The door of a delivery robot's cargo bay turns on an upright 8 mm rod. We need the support for the rod's foot, which also carries the door's weight.

All heights are from the top of a 4 mm steel deck, which has a 9 mm hole on the hinge axis for an M8 × 16 screw from below. The rod drops in from above and hangs from its top end. Its foot ends at 18 mm, tapering over the last 5 mm to a 3 mm tip. The door's lower bush has a 15 mm flange whose underside runs at 31 mm.

With someone leaning on the open door, the bush presses down with 122 N, and the rod pushes sideways with 78 N at about 35 mm. There are 30 mm free round the axis. One per robot, 1,000 a year.

Two jobs meet on one axis: a flat seat for the bush and a close socket for the rod. A turned post does both, and its bores come out in line.

It is a 16 mm bar, 31 mm long. After the 0.5 mm chamfer the top face is 15 mm across, just the bush's flange. The socket is 8.1 mm wide and 14 mm deep, so the rod's tip stays 1 mm above the end of the full bore and the door's weight goes through the flange. About 8 mm of the rod's full diameter is held.

A 6.8 mm drilling runs right through. It is the core for the M8 thread, 15 mm deep from the foot, and a start for the socket. The screw uses 12 mm of it.

Bending at the deck is 78 N × 35 mm = 2.7 N m. Round the thread that gives about 7 MPa, so free-cutting steel, zinc plated, is ample.

The part in FreeCAD (millimetres):

```python
"""Hinge post."""

import math
import FreeCAD as App
import Part
from FreeCAD import Vector

CHASSIS_Z = 94
CHASSIS_T = 10
DECK_T = 4
PILLAR_D = 16
PILLAR_L = 135
NECK_PILLAR_L = 87
CHASSIS_TOP = CHASSIS_Z + CHASSIS_T
MID_Z = CHASSIS_TOP + PILLAR_L
MID_TOP = MID_Z + DECK_T
DECK_Z = MID_TOP + NECK_PILLAR_L
DECK_TOP = DECK_Z + DECK_T
BUSH_FLANGE = 1
HINGE_D = 8
HINGE_ARM_Z = (366, 834)
POST_L = HINGE_ARM_Z[0] - BUSH_FLANGE - DECK_TOP
POST_THREAD = 15
POST_BORE = 14


def tan(degrees):
    return math.tan(math.radians(degrees))


TAP_DRILL = {3: 2.5, 4: 3.3, 5: 4.2, 6: 5, 8: 6.8, 10: 8.5}

bore, core = HINGE_D / 2 + 0.05, TAP_DRILL[HINGE_D] / 2
part = Part.makeCylinder(PILLAR_D / 2, POST_L)
part = part.makeChamfer(0.5, [e for e in part.Edges if isinstance(e.Curve, Part.Circle)])
part = part.cut(Part.makeCylinder(core, POST_L))
part = part.cut(Part.makeCylinder(HINGE_D / 2, POST_THREAD))

tip = bore / tan(59)
part = part.cut(Part.makeCylinder(bore, POST_BORE, Vector(0, 0, POST_L - POST_BORE)))
part = part.cut(Part.makeCone(0, bore, tip, Vector(0, 0, POST_L - POST_BORE - tip)))

result = part.removeSplitter()
Part.show(result)
```
